Design the lid of a toy quadcopter's body. It also serves as the power button: the user presses its rear. Take the ledges it rests on as height 0 and the body's middle as the origin, with the rear toward +y.

- The opening is a hexagon 77.2 mm across flats, with its rim at +1. Two corners lie on the x axis; all six are rounded to 5 mm, and the sides swell by 1.1 mm.
- The five ledges meet the lid's edge at (±37, ±11) and (0, -37.8).
- Four webs, 0.7 mm thick, can hold it down. Their undersides are at -7.5, and their inner edges at (±39.8, 6.8) and (±33.2, -19.2).
- A plunger with a 4.4 mm head stands at (0, 26), its top at +0.9. It must go down 0.25 mm against 4 N, and must not be pressed when nobody touches the lid.
- The rear may sink 2.8 mm before it lands.
- Warm air leaves round the edge.
- It is fitted by hand without screws, 100,000 times a year.

The lid has to be fixed at the front and springy at the back. Polypropylene bends repeatedly without cracking, so one moulding does both and needs no separate button or hinge.

All four snap hooks stand ahead of y = 14. There the skirt is notched on both sides, 4 mm wide, so the 0.7 mm top bends along that line. The underside lies 0.4 mm above the plunger, so tolerances don't hold the switch down. The switch needs 0.4 + 0.25 = 0.65 mm at the head's edge, 14.2 mm behind the bend, which is 2.6 degrees.

The hooks are 3 mm wide and reach 0.5 mm under the webs. Their barbs stand outside the lid's outline, so the mould opens without slides. At 76.2 mm across flats the lid leaves 0.5 mm all round for air.

The model, in FreeCAD:

```python
"""Lid. The ledges it rests on, height 0 in the brief, are at z = 68 here."""

import math
import FreeCAD as App
import Part
from FreeCAD import Vector

WALL = 0.7  # polypropylene airframe
CATCH_PLAY = 0.15  # behind a barb, so that it always drops in
LID_Z = 70
LID_RING = (LID_Z, 38.1, 4.5, 1.1)
LID_EDGE = 0.9
LID_SKIRT_Z = 68
LID_ROOT_Y, LID_NOTCH_W, LID_NOTCH_Z = 14, 4, 68.9  # the skirt is notched here, so the lid's rear bends down as the power button
HOOK_PLACES = ((30, -14), (150, 14), (210, 0), (330, 0))  # facet, distance from its middle
HOOK_W, HOOK_Z, HOOK_NOSE, HOOK_PLAY, HOOK_BITE = 3, 60.5, 2, 0.2, 0.5
UP = Vector(0, 0, 1)


def side_radius(flats, swell):
    """Radius of a hexagon's swelling sides."""
    return (((flats - swell) * math.tan(math.radians(30))) ** 2 + swell ** 2) / (2 * swell)


def hexagon(ring, inset, z):
    """One ring of the body."""
    _, flats, radius, swell = ring
    flats, radius = flats - inset, radius - inset
    side = side_radius(flats, swell)
    centre = flats - side  # of a side's arc, along the facet's direction
    half = math.asin(-centre / 2 / (side - radius))  # half the angle of a round corner
    corner = centre * math.cos(math.radians(30)) + (side - radius) * math.cos(half)
    x, y = corner + radius * math.cos(half), radius * math.sin(half)
    middle = Vector(flats * math.cos(math.radians(30)), flats / 2, z)
    edges = []
    for k in range(6):
        turn = App.Rotation(UP, 60 * k)
        following = App.Rotation(UP, 60 * (k + 1))
        start, end = turn.multVec(Vector(x, -y, z)), turn.multVec(Vector(x, y, z))
        edges.append(Part.Arc(start, turn.multVec(Vector(corner + radius, 0, z)), end).toShape())
        edges.append(Part.Arc(end, turn.multVec(middle), following.multVec(Vector(x, -y, z))).toShape())
    return Part.Wire(edges)


def hook_place(facet, along):
    """Turns +x onto a point of the lid's swelling edge."""
    _, flats, _, swell = LID_RING
    radius = side_radius(flats, swell)
    slide = App.Placement(Vector(), App.Rotation(UP, math.degrees(along / radius)), Vector(flats - radius, 0, 0))
    return App.Placement(Vector(), App.Rotation(UP, facet)) * slide


HOOKS = [hook_place(*place) for place in HOOK_PLACES]

edge = LID_RING[1]
barb, ledge = edge + HOOK_PLAY + 0.05 + HOOK_BITE, HOOK_Z - CATCH_PLAY
lid = Part.makeLoft([hexagon(LID_RING, 0, LID_SKIRT_Z), hexagon(LID_RING, 0.05, LID_Z - LID_EDGE), hexagon(LID_RING, LID_EDGE, LID_Z)], True, True)
lid = lid.cut(Part.makeLoft([hexagon(LID_RING, WALL, LID_SKIRT_Z), hexagon(LID_RING, WALL + 0.05, LID_Z - WALL - 0.5), hexagon(LID_RING, WALL + 0.55, LID_Z - WALL)], True, True))
notch_h = LID_Z - LID_SKIRT_Z
lid = lid.cut(Part.makeBox(3 * edge, LID_NOTCH_W, notch_h, Vector(-1.5 * edge, LID_ROOT_Y - LID_NOTCH_W / 2, LID_NOTCH_Z - notch_h)))

# snap hooks; their barbs stand outside the lid's outline, so the mould needs no slide
profile = [(edge - WALL - 0.2, LID_Z - WALL / 2), (edge - WALL, ledge - HOOK_NOSE), (edge, ledge - HOOK_NOSE), (barb, ledge - 0.3),
           (barb, ledge), (edge + 0.09, ledge), (edge + 0.02, LID_SKIRT_Z), (edge - 0.1, LID_SKIRT_Z + 0.3), (edge - WALL / 2, LID_Z - WALL)]
points = [Vector(x, -HOOK_W / 2, z) for x, z in profile]
hook = Part.Face(Part.makePolygon(points + points[:1])).extrude(Vector(0, HOOK_W, 0))
for place in HOOKS:
    lid = lid.fuse(hook.transformed(place.toMatrix()))

result = lid
Part.show(result)
```
